Two kinds of contact strip, left-hand and right-hand, run on the same machine. On left-hand reels the core must show from above, so that nobody mounts the wrong one. This part is the upper flange.

- The reel lies flat. Its lower flange is 442 mm in diameter.
- The core is ABS, 200 mm in diameter. Near the top it steps in to 196 mm, and this stub stands 3 mm above the step. It must stay visible and be the highest point, or level with it.
- The strip is 22 mm high and stands on the lower flange; the core's step is 34 mm above that flange.
- The part is never taken off, and carries no load but its own weight and handling.
- 24 are needed a year.

This is a flat ring that drops over the core's stub and rests on the step. The bore is 196.3 mm, which leaves 0.15 mm all round for glue and still centres the ring. The seat on the step is then 1.85 mm wide.

The thickness is 3 mm, so the ring ends level with the top of the stub and the core shows as a full disc in the middle. The outside matches the lower flange at 442 mm, so both edges protect the strip alike.

I use ABS because the core is ABS and the two bond well with solvent glue. The rim reaches 121 mm beyond the core. Taken as a radial strip, it sags about 0.2 mm under its own weight, and the strip below is 12 mm away. A CNC router cuts bore and rim from sheet in one clamping, with no mould to pay for. The ring must not be laser-cut: ABS melts at the edge, and its fumes contain hydrogen cyanide.

The model, in FreeCAD:

```python
"""Reel ring."""

import FreeCAD as App
import Part
from FreeCAD import Vector

REEL_D = 442
REEL_CORE_D = 200
FLANGE_T = 3

bore = REEL_CORE_D - 4 + 0.3
diameter = REEL_D

plate = Part.makeCylinder(diameter / 2, FLANGE_T)
plate = plate.cut(Part.makeCylinder(bore / 2, FLANGE_T))

result = plate
Part.show(result)
```
